The stationary half of an AC contactor magnet, needed 30,000 times a year. Datum: its back, z = 0.

- The armature lands at z = 18.5 with three poles, 36 mm deep: 22 mm wide at x = 0 and 12 mm wide at x = ±36.
- The coil has a bore of 22.5 x 36.5 mm, is 58 mm wide and starts at z = 11. At 220 V, 50 Hz it drives 0.94 mWb through the middle pole.
- Rubber cushions at x = ±36 press the core forward with about 320 N in all. A housing rim stops it at z = 8.2; the rim's opening is 91.4 mm wide. The pocket round the core is 98.3 x 36.3 mm at the core's back. At x = ±36 the cushions' slots, 6.5 mm wide, lengthen it to 41.5 mm, all the way up to the rim.
- Each outer pole takes a copper shading ring, 9 x 40 mm outside, with limbs 1.5 wide and 1.2 thick, held for good.
- The armature must let go when the current stops.
- It must not hum or heat up from eddy currents.

Alternating flux rules out a solid block, so I stamp laminations of M400-50A and rivet them into a stack 36 mm deep. One outline gives the whole E, with its ears, from a single die.

The middle leg is 22 mm wide: 0.94 mWb over 22 x 36 mm is 1.19 T gross. The yoke carries half the flux to each side in 11 mm, also 1.19 T. The ears reach 98 mm across and are 8.2 mm thick, so each catches the housing's rim by 3.3 mm and the cushions can press the core home.

Four 3 mm rivets hold the outer legs; the lower two, at z = 5, have their 5.2 mm heads in the cushions' slots. The fifth, in the middle leg, is countersunk flush, because the coil's bore leaves only 0.25 mm a side.

The outer poles are ground level and carry the landing. The middle one is ground 0.2 mm lower, and that gap breaks the remanence. Each outer pole has two grooves, 1.6 mm wide and 2 deep, undercut at the foot to lock the staked ring.

The part in build123d (millimetres):

```python
"""Fixed core."""

from build123d import *

DRAFT = 0.5
SLIP = 0.1
SIDES = (1, -1)
PLINTH_Z = 14
CORE_L, STACK, YOKE, MID_LEG, OUTER_LEG, OVER_EARS = 84, 36, 11, 22, 12, 98
CORE_H = 18.5
REMANENCE_GAP = 0.2
LEG_X = (CORE_L - OUTER_LEG) / 2
CUSHION = (6, 41, 4)
CUSHION_SQUEEZE = 0.4
WELL_Z = 2.2
CORE_Z = WELL_Z + CUSHION[2] - CUSHION_SQUEEZE
RING = (9, 40)
RING_WEB = 1.5
RING_DEPTH = 2
RING_STAKED = (1.8, 1)
RIVET_D = 3
RIVET_HOLE = 3.1
RIVET_HEAD = 5.2
CORE_RIVETS = (5, 12.5)
MIDDLE = [(0, 0)]
UPWARD = Plane((0, 0, 0), x_dir=(-1, 0, 0), z_dir=(0, 1, 0))
RING_STAKED_X = (RING[0] - RING_STAKED[0]) / 2


def pad(size, places, start, end, radius=0, plane=Plane.XY, draft=DRAFT, mode=Mode.ADD):
    """Rectangles (w, h) or circles (d), sketched at start and extruded to end; they narrow by the draft."""
    with BuildSketch() as outline:
        if not isinstance(size, tuple):
            Circle(size / 2)
        elif radius:
            RectangleRounded(*size, radius)
        else:
            Rectangle(*size)
    feature = extrude(outline.sketch, abs(end - start), taper=draft, mode=Mode.PRIVATE)
    way = Rot(0 if end > start else 180, 0, 0)
    add([plane.location * Pos(u, v, start) * way * feature for u, v in places], mode=mode)


def pocket(*sizes, **options):
    pad(*sizes, **options, mode=Mode.SUBTRACT)


def prism(corners, plane, width, mode=Mode.ADD, draft=0):
    """A polygon, extruded to both sides of its plane."""
    with BuildSketch() as outline:
        Polygon(*corners, align=None)
    half = extrude(outline.sketch, width / 2, taper=draft, mode=Mode.PRIVATE)
    add(plane.location * (half + half.mirror(Plane.XY)), mode=mode)


def mirrored(half):
    """A whole outline from its right half; a third number is a corner's radius."""
    return half + [(-x, *rest) for x, *rest in reversed(half) if x]


def e_stack(height, yoke, rivets, gap, sunk):
    """An E of laminations, its back on z = 0; the middle leg is short by gap, and its rivet lies flush."""
    inner = LEG_X - OUTER_LEG / 2
    half = [(CORE_L / 2, 0), (CORE_L / 2, height), (inner, height), (inner, yoke), (MID_LEG / 2, yoke), (MID_LEG / 2, height - gap)]
    prism(mirrored(half), Plane.XZ, STACK)
    holes = [(0, rivets[-1])] + [(s * LEG_X, z) for s in SIDES for z in rivets]
    pocket(RIVET_HOLE, holes, -STACK / 2, STACK / 2, plane=UPWARD, draft=0)
    for side in SIDES if sunk else ():
        pocket(RIVET_HEAD, holes[:1], side * STACK / 2, side * (STACK - RIVET_HEAD + RIVET_D) / 2, plane=UPWARD, draft=45)


stock = 0

with BuildPart() as core:
    pad((OVER_EARS, STACK), MIDDLE, 0, PLINTH_Z - CORE_Z, draft=0)  # the cushions press its ears against the housing's rim
    e_stack(CORE_H + stock, YOKE, CORE_RIVETS, REMANENCE_GAP, not stock)
    # Two grooves in each outer pole, undercut for the staked shading ring
    floor = CORE_H - RING_DEPTH
    for size, x, z in (((RING_WEB + SLIP, 2 * RING_DEPTH), (RING[0] - RING_WEB) / 2, CORE_H),
                       (RING_STAKED, RING_STAKED_X, floor + RING_STAKED[1] / 2)):
        pocket(size, [(a * LEG_X + b * x, z) for a in SIDES for b in SIDES], -STACK / 2, STACK / 2, plane=UPWARD, draft=0)

result = core.part
```
